Please design the motor pinion for the forearm roll of a robot. Count levels from the motor's flange face, into the gear case.

- Motor shaft: 19 mm diameter, shoulder at 4, end at 40, key 6 x 6 x 28, M6 thread in the end.
- Mating gear: 68 teeth, module 1.5, face from 76 to 91, axis 76.5 mm from the motor's. The step is 2:1.
- On the mating gear's axis, from 52 to 67, lies another gear, 96 mm across its tips. The pinion must slide past it when the motor is fitted or changed.
- The motor's hole in the case is 80 mm; the far wall stands at 97.

Torque peaks at 6 N m, either way, at up to 4,240 rpm in grease. Backlash in the mesh: 0.08 mm, half of it taken off the mating gear's teeth. Yearly need: 800.

The step of 2:1 asks for 34 teeth, 54 mm across their tips. That passes the neighbouring gear with 76.5 − 48 − 27 = 1.5 mm, so the motor can leave with its pinion on.

The shaft ends at 40 mm but the mesh begins at 76, so the pinion is a long sleeve with its teeth at the far end. The hub is 38 mm across. It grips the shaft from 4 mm to the shaft's end; from 41 mm its bore opens to 28 mm, which takes an end washer and gives a driver a straight way to the screw. The remaining 5 mm wall is ample: a tooth force of 6 / 0.0255 = 235 N bends it by only a few MPa.

The teeth are 17 mm wide against the gear's 15, so small errors along the shaft cost no contact. The part is turned, broached, hobbed and case-hardened in 16MnCr5; its flanks are ground outside, each tooth 0.04 mm thin.

The part in CadQuery (millimetres):

```python
"""J4 pinion. The motor's flange face lies at z = 110, and z runs into the gear case."""

import math
import cadquery as cq

EDGE = 0.5  # lead-in on turned ends, and the break on cut edges that a hand meets
ELBOW_BACKLASH = 0.04  # off each tooth


def polar(radius, angle):
    return (radius * math.cos(math.radians(angle)), radius * math.sin(math.radians(angle)))


SHAFT = 19
REACH = 40  # of the shaft
SHOULDER = 4
KEY_WIDTH, KEY_WAY = 6, 2.8  # DIN 6885 A; way: its depth in the hub
CASE_REAR = 110
MODULE, COUNT, START, END = 1.5, 34, 185, 202
PINION_BACK, PINION_WASHER, PINION_HUB = CASE_REAR + SHOULDER, CASE_REAR + REACH + 1, 38
WASHER_BORE = 28


def half_tooth(module, pitch_radius, radius, thin):
    """Half the angle that a 20 degree involute tooth takes at a radius."""
    pressure = math.radians(20)
    there = math.acos(min(1, pitch_radius * math.cos(pressure) / radius))
    return (math.pi * module / 2 - thin) / 2 / pitch_radius + math.tan(pressure) - pressure - math.tan(there) + there


def flank(module, count, thin, tip):
    """Points (radius, half angle) from root to tip."""
    r = module * count / 2
    root, top = r - 1.25 * module, r + tip * module
    radii = [root + (top - root) * k / 5 for k in range(6)]
    return [(q, math.degrees(half_tooth(module, r, q, thin))) for q in radii]


def toothed(sketch, count, points):
    """A wheel's section, with a tooth on +x."""
    step = 360 / count
    for k in range(count):
        rising = [polar(q, k * step - half) for q, half in points]
        falling = [polar(q, k * step + half) for q, half in reversed(points)]
        sketch = sketch.lineTo(*rising[0]) if k else sketch.moveTo(*rising[0])
        sketch = (
            sketch.spline(rising[1:], includeCurrent=True)
            .lineTo(*falling[0])
            .spline(falling[1:], includeCurrent=True)
        )
    return sketch.close()


hub, tip = PINION_HUB / 2, MODULE * (COUNT + 2) / 2
bore, recess = SHAFT / 2, WASHER_BORE / 2

# Half section (radius, level): up the outside, down the bore
blank = (
    cq.Workplane("XZ")
    .polyline([
        (hub - EDGE, PINION_BACK),
        (hub, PINION_BACK + EDGE),
        (hub, START),
        (tip - EDGE, START),
        (tip, START + EDGE),
        (tip, END - EDGE),
        (tip - EDGE, END),
        (recess + EDGE, END),
        (recess, END - EDGE),
        (recess, PINION_WASHER),
        (bore + EDGE, PINION_WASHER),
        (bore, PINION_WASHER - EDGE),
        (bore, PINION_BACK + EDGE),
        (bore + EDGE, PINION_BACK),
    ])
    .close()
    .revolve(360, (0, 0, 0), (0, 1, 0))
)

# Everything between the teeth, out past the rim
rim = cq.Workplane("XY", origin=(0, 0, START)).circle(tip + 1)
gaps = toothed(rim, COUNT, flank(MODULE, COUNT, ELBOW_BACKLASH, 1.05)).extrude(END - START)

keyway = cq.Workplane("XY", origin=(0, 0, PINION_BACK)).box(
    bore + KEY_WAY, KEY_WIDTH, END - PINION_BACK, centered=(False, True, False)
)

result = blank.cut(gaps).cut(keyway)
```
